This short pipe joins a pasta cooker's tank outlet to its drain tap. Distances run backward from the end face of the tap's tail, along the common axis.

- Tap end: the tail has a G 3/8 thread. A fibre washer, 11 x 14.5 mm and 1.3 mm thick when squeezed, seals on its end face. A standard G 3/8 union nut, bored 13.2 mm, pulls the joint together.
- Tank end: the outlet is a vertical stainless body of 28 mm diameter with a 20 mm bore, its axis at 56 mm. A 13 mm hole in its front takes the pipe, and this joint is permanent.
- The clear bore is at least 10 mm.
- The tap must come off for cleaning, whatever angle it was fitted at.
- Hot salted water passes daily, at a head below 0.3 m.
- Make 2,000 a year.

The pipe is turned from 316 bar in one piece, since it stands in salt water and gets welded to the outlet.

At the tap end a collar, 14.7 mm across and 2 mm thick, gives the washer a full flat seat and the union nut something to pull on. It passes inside the nut's thread but not through its 13.2 mm bore. The nut has to be on the pipe before the other end is welded. A flat-faced union seals at any angle of the tap.

Behind the collar the pipe is 12.9 mm outside, an easy fit in the 13 mm hole, and the 10.5 mm bore leaves a 1.2 mm wall. The length is 46.7 mm. Starting behind the washer at 1.3 mm, it ends at 48 mm, so on the centreline it reaches 2 mm into the outlet's bore.

The part in OpenSCAD (millimetres):

```openscad
// Drain pipe.
//
// z = 0 is the collar's face at the washer, 1.3 mm behind the end of the tap's tail; backward is -Z.
// RECESS, PIPE_Y and OUTLET_Y count from a plane 56 mm in front of the tail's end.

$fn = 96;

RECESS = 16;
SEAL_GAP = 1.3;
TAIL_L = 40;
PORT = 10.5;
OUTLET_Y = 112;
PIPE_D = 12.9;
COLLAR_D = 14.7;
COLLAR_L = 2;
PIPE_Y = RECESS + TAIL_L + SEAL_GAP;
PIPE_L = OUTLET_Y - 8 - PIPE_Y;
eps = 0.01;

module collar() {
    translate([0, 0, -COLLAR_L])
        cylinder(d = COLLAR_D, h = COLLAR_L);
}

module pipe() {
    translate([0, 0, -PIPE_L])
        cylinder(d = PIPE_D, h = PIPE_L);
}

module bore() {
    translate([0, 0, -PIPE_L - eps])
        cylinder(d = PORT, h = PIPE_L + 2 * eps);
}

difference() {
    union() {
        collar();
        pipe();
    }
    bore();
}
```
